- One of two blades on a drone's lift rotor that turns anticlockwise, seen from above.
- Datum: the blade's pivot, vertical, 34 mm from the rotor's axis.
- Pivot: steel bush of 7.8 mm, between thrust washers of 18 mm that sit 6.5 mm apart. A wave spring under the lower one gives way to a thicker root and follows a thinner one.
- The rotor hub's flat flank is 11.3 mm behind the pivot and ends 15 mm to each side of it. The blade must swing 90 degrees each way for packing.
- Neighbouring rotor axes are 848 mm apart.
- Thrust for the pair: 65 N in hover, with a motor rated at 2.6 N m; 127 N at the top speed of 3,800 rpm, within 4.6 N m.
- Rain, dust, sun, knocks in the van. It is a wear part, so it should be cheap.
- 800 a year.

A cheap twisted shape, 800 times a year, means a moulding. Glass-filled nylon gives it stiffness and takes knocks.

It reaches 347 mm from the pivot, which makes a 762 mm rotor and leaves 86 mm to the next one. In plan it is widest, 55 mm, at 85 mm from the pivot, and narrows to 15 mm at the tip. The pitch falls from 19 to 8 degrees, as the tip moves faster. Camber is 4.5% of the chord. Thickness goes from 5.4 mm near the root to 1.6 mm. Both edges end in a land of 0.9 mm or more, where the tool parts.

The root is a disc of 22 mm with an 8 mm hole, so it turns past the hub's flank with 0.3 mm to spare. A small flat on its heel takes the gate, whose stub stays inside that circle.

At 3,800 rpm the 57 g blade pulls with about 1.5 kN. Beside the hole, 14 x 6.5 mm of nylon carry it at 17 MPa. Bending at full thrust is still to be proved on a whirl stand.

The model, in CadQuery:

```python
"""Blade CCW."""

import math
import cadquery as cq

PROP_D = 762
PIVOT_R = 34
ROOT_D = 22
ROOT_T = 6.5
PIVOT_D = 8
HEEL_X = 0.6 - ROOT_D / 2  # a flat on the root's heel keeps the gate's stub inside the circle that the root sweeps
BLADE_L = PROP_D / 2 - PIVOT_R
CAMBER = 0.045  # of the chord
BLADE = [(6, 8, -8, 0, 5.4, 2, 0), (15, 11, -11, 0, 5.4, 2, 0), (30, 16, -19, 10, 5.1, 1.4, 0), (50, 21, -29, 18, 4.8, 1, 0.5),
         (85, 23, -32, 19, 4.5, 0.9, 1), (150, 20, -27, 14, 4, 0.9, 2), (255, 16, -19, 10, 3, 0.9, 4), (335, 11, -12, 8, 2.2, 0.9, 5.5),
         (BLADE_L, 7, -8, 8, 1.6, 0.9, 5.7)]


def tan(degrees):
    return math.tan(math.radians(degrees))


def blade_row(x):
    """The blade's sizes at x, on curves that pass through the table and never overshoot it."""
    rates = [[(v - u) / (b[0] - a[0]) for u, v in zip(a, b)] for a, b in zip(BLADE, BLADE[1:])]
    slopes = [rates[0], *([2 * p * q / (p + q) if p * q > 0 else 0 for p, q in zip(a, b)] for a, b in zip(rates, rates[1:])), rates[-1]]
    k = max(i for i, row in enumerate(BLADE[:-1]) if row[0] <= x)
    h = BLADE[k + 1][0] - BLADE[k][0]
    t = (x - BLADE[k][0]) / h
    return [(1 + 2 * t) * (1 - t) ** 2 * a + t * (1 - t) ** 2 * h * p + t * t * (3 - 2 * t) * b + t * t * (t - 1) * h * q
            for a, b, p, q in zip(BLADE[k], BLADE[k + 1], slopes[k], slopes[k + 1])][1:]


BLADE_STATIONS = [BLADE[0][0] + (BLADE_L - BLADE[0][0]) * i / 36 for i in range(37)]


def blade_point(x, s, side, hand):
    """A point at the share s of the chord: on the back (side 1), the camber line (0) or the face (-1)."""
    lead, trail, angle, thick, land, rise = blade_row(x)
    wing = min(max((x - BLADE[1][0]) / 35, 0), 1)
    y = lead + (trail - lead) * s
    swell = (1 - wing) * math.sqrt(4 * s * (1 - s)) + wing * 2.6 * math.sqrt(s) * (1 - s)
    camber = wing * 4 * CAMBER * (lead - trail) * s * (1 - s)
    return cq.Vector(x, hand * y, rise + y * tan(angle) + camber + side * (land + (thick - land) * swell) / 2)


def aerofoil(x, hand):
    """A cambered section with a narrow land at each edge, where the mould parts."""
    back, face = ([blade_point(x, s, side, hand) for s in (0, 0.05, 0.17, 0.35, 0.6, 0.83, 1)] for side in (1, -1))
    curves = [cq.Edge.makeSpline(points, parameters=[i / 6 for i in range(7)]) for points in (back, face[::-1])]
    return cq.Wire.assembleEdges([curves[0], cq.Edge.makeLine(back[-1], face[-1]), curves[1], cq.Edge.makeLine(face[0], back[0])])


hand = 1

half = ROOT_T / 2
blade = cq.Solid.makeLoft([aerofoil(x, hand) for x in BLADE_STATIONS])
profile = [(0, -half), (ROOT_D - 2.2, -half), (ROOT_D - 0.2, 1 - half), (ROOT_D, 0), (ROOT_D - 0.2, half - 1), (ROOT_D - 2.2, half), (0, half)]
root = cq.Workplane("XZ").polyline([(d / 2, s) for d, s in profile]).close().revolve(360, (0, 0), (0, 1))
heel = [(HEEL_X, 0), (HEEL_X + half * tan(3), half), (-ROOT_D, half), (-ROOT_D, -half), (HEEL_X + half * tan(3), -half)]

result = (
    cq.Workplane(obj=blade)
    .union(root)
    .cut(cq.Workplane("XZ").polyline(heel).close().extrude(ROOT_D / 2, both=True))
    .cut(cq.Workplane("XY").workplane(offset=-half).circle(PIVOT_D / 2).extrude(ROOT_T))
)
```
